This part guards a small drone's propeller from above. Take the rotor axis and the top face of the guard ring as datum, z up. The ring is 36 mm across. It has three lugs of 2.6 mm diameter and 2 mm depth, 120° apart at radius 18.25, each with a 1.2 mm through hole and a small nail notch in its outer edge.

The propeller is 30 mm across. Its blades reach 0.8 mm above the datum and its hub 1.9 mm, and it turns at about 46,000 rpm at full throttle. An 8 mm fingertip must not touch the blades from above or from the side, yet the air must get in. Owners take the part off to change a propeller. The 32 g craft may land on it from 1 m (0.31 J). Height limit: 13.8 mm. We need 400,000 a year.

It has to flex in a crash and come off again, so I choose PP, injection moulded. A dome 6.3 mm high keeps the bars away from the blades. Three spokes of 1.6 mm run from an open hub to a flat ring, and three ties of 2.3 mm go on to an outer ring with three broad feet.

The inner windows are 6.25 mm wide. A round 8 mm fingertip dips 1.5 mm into one and stays about 4 mm above the blades. The side gap under the outer ring is 2.8 mm high. The bars are 1 mm thick.

Each foot ends in a lug with a six-sided peg. Its corners measure 1.26 mm and crush lightly in the 1.2 mm hole. That overlap is only 0.06 mm, and an ordinary ±0.05 mm on both peg and hole could use it up and leave the guard loose over the blades. So the corners and the hole must each hold ±0.02 mm, which leaves 0.02 to 0.10 mm to crush. PP shrinks by only about 0.02 mm at this size, so moulds corrected after the first shots can keep to that. The lug overhangs the nail notch, so a fingernail can lift it. The gate sits in a dimple on the hub, so its stub does not stand proud.

The model, in build123d:

```python
"""Grille. The rotor axis is z, and the guard ring's top face lies at z = 21.2 (RING_TOP), not at 0."""

from functools import cache
from build123d import *

DOWN = (Align.CENTER, Align.CENTER, Align.MAX)
RING_R = 18
RING_TOP = 21.2
LUG_R, LUG_D, LUG_BOTTOM, PEG_D = 18.25, 2.6, 19.2, 1.2
PEG_GRIP = 0.06
GRILLE_TOP, GRILLE_T = 27.5, 1
GRILLE_HOLE_R, GRILLE_HUB_R, GRILLE_HUB_T, DIMPLE_R = 2.4, 4.75, 1.3, 3.6
CROWN_IN, CROWN_OUT, BAND_IN, BAND_OUT, BAND_BOTTOM = 11, 12.2, 15.4, 16.6, 24
SPOKE_W, TIE_W, FOOT_TOP_W, FOOT_BOTTOM_W, GRILLE_LUG_H = 1.6, 2.3, 6.8, 4.8, 1.1


def turned(*points):
    """A ring or disc about z from its (r, z) section."""
    with BuildPart() as part:
        with BuildSketch(Plane.XZ):
            Polygon(*points, align=None)
        revolve(axis=Axis.Z)
    return part.part


@cache
def make_grille():
    with BuildPart() as grille:
        with BuildSketch(Plane.XZ):  # the dome
            with BuildLine():
                Polyline((CROWN_OUT - 0.5, GRILLE_TOP - GRILLE_T), (GRILLE_HUB_R, GRILLE_TOP - GRILLE_T), (GRILLE_HUB_R, GRILLE_TOP - GRILLE_HUB_T), (GRILLE_HOLE_R, GRILLE_TOP - GRILLE_HUB_T), (GRILLE_HOLE_R, GRILLE_TOP), (CROWN_OUT - 0.2, GRILLE_TOP))
                RadiusArc((CROWN_OUT - 0.2, GRILLE_TOP), (BAND_OUT, BAND_BOTTOM + 0.25), 14)
                Polyline((BAND_OUT, BAND_BOTTOM + 0.25), (BAND_OUT, BAND_BOTTOM), (BAND_IN + 0.3, BAND_BOTTOM))
                RadiusArc((BAND_IN + 0.3, BAND_BOTTOM), (CROWN_OUT - 0.5, GRILLE_TOP - GRILLE_T), -13)
            make_face()
        revolve(axis=Axis.Z)
        with BuildSketch(Plane.XY.offset(RING_TOP)) as windows:  # three windows between the spokes, three between the ties
            Circle(BAND_IN)
            Circle(CROWN_OUT, mode=Mode.SUBTRACT)
            with PolarLocations(CROWN_OUT + 1, 3, 60):
                Rectangle(6, TIE_W, mode=Mode.SUBTRACT)
            fillet([v for v in windows.vertices() if abs(v.Y) > 1e-6 or v.X < 0], 0.7)
        extrude(amount=GRILLE_TOP, mode=Mode.SUBTRACT)
        with BuildSketch(Plane.XY.offset(RING_TOP)) as windows:
            Circle(CROWN_IN)
            Circle(GRILLE_HUB_R, mode=Mode.SUBTRACT)
            with PolarLocations(CROWN_IN / 2 + 1, 3):
                Rectangle(CROWN_IN, SPOKE_W, mode=Mode.SUBTRACT)
            fillet(windows.vertices(), 0.4)
        extrude(amount=GRILLE_TOP, mode=Mode.SUBTRACT)
        with Locations(Rot(0, 0, 120) * Pos(DIMPLE_R, 0, GRILLE_TOP)):  # the gate lies in a dimple
            Cone(0.55, 0.75, 0.25, align=DOWN, mode=Mode.SUBTRACT)
        with BuildPart(mode=Mode.PRIVATE) as feet:  # three broad feet down to the ring
            add(turned((BAND_IN + 0.3, BAND_BOTTOM), (RING_R - 0.95, RING_TOP), (RING_R, RING_TOP), (BAND_OUT, BAND_BOTTOM + 0.25), (BAND_OUT - 0.5, BAND_BOTTOM + 0.25)))
            with BuildSketch(Plane.XY.offset(RING_TOP)), PolarLocations(0, 3, 60):
                Polygon((BAND_IN - 0.6, -FOOT_TOP_W / 2 - 0.3), (RING_R + 0.3, -FOOT_BOTTOM_W / 2 + 0.3), (RING_R + 0.3, FOOT_BOTTOM_W / 2 - 0.3), (BAND_IN - 0.6, FOOT_TOP_W / 2 + 0.3), align=None)
            extrude(amount=GRILLE_TOP - RING_TOP, mode=Mode.INTERSECT)
        add(feet.part)
        with BuildSketch(Plane.XY.offset(RING_TOP)), PolarLocations(LUG_R, 3, 60):  # lugs, each with a peg
            Circle(LUG_D / 2)
            Rectangle(LUG_D / 2 + 0.1, LUG_D, align=(Align.MAX, Align.CENTER))
        extrude(amount=GRILLE_LUG_H)
        with BuildPart(mode=Mode.PRIVATE) as peg:  # six corners crush in the lug's round hole
            with BuildSketch(Plane.XY.offset(LUG_BOTTOM)):
                r = (PEG_D + PEG_GRIP) / 2
                RegularPolygon(r + 0.01, 6)
            extrude(amount=RING_TOP - LUG_BOTTOM)
            add(turned((0, LUG_BOTTOM + 0.1), (r - 0.25, LUG_BOTTOM + 0.1), (r, LUG_BOTTOM + 0.45), (r, RING_TOP), (0, RING_TOP)), mode=Mode.INTERSECT)
        with PolarLocations(LUG_R, 3, 60):
            add(peg.part)
    return grille.part


result = make_grille()
```
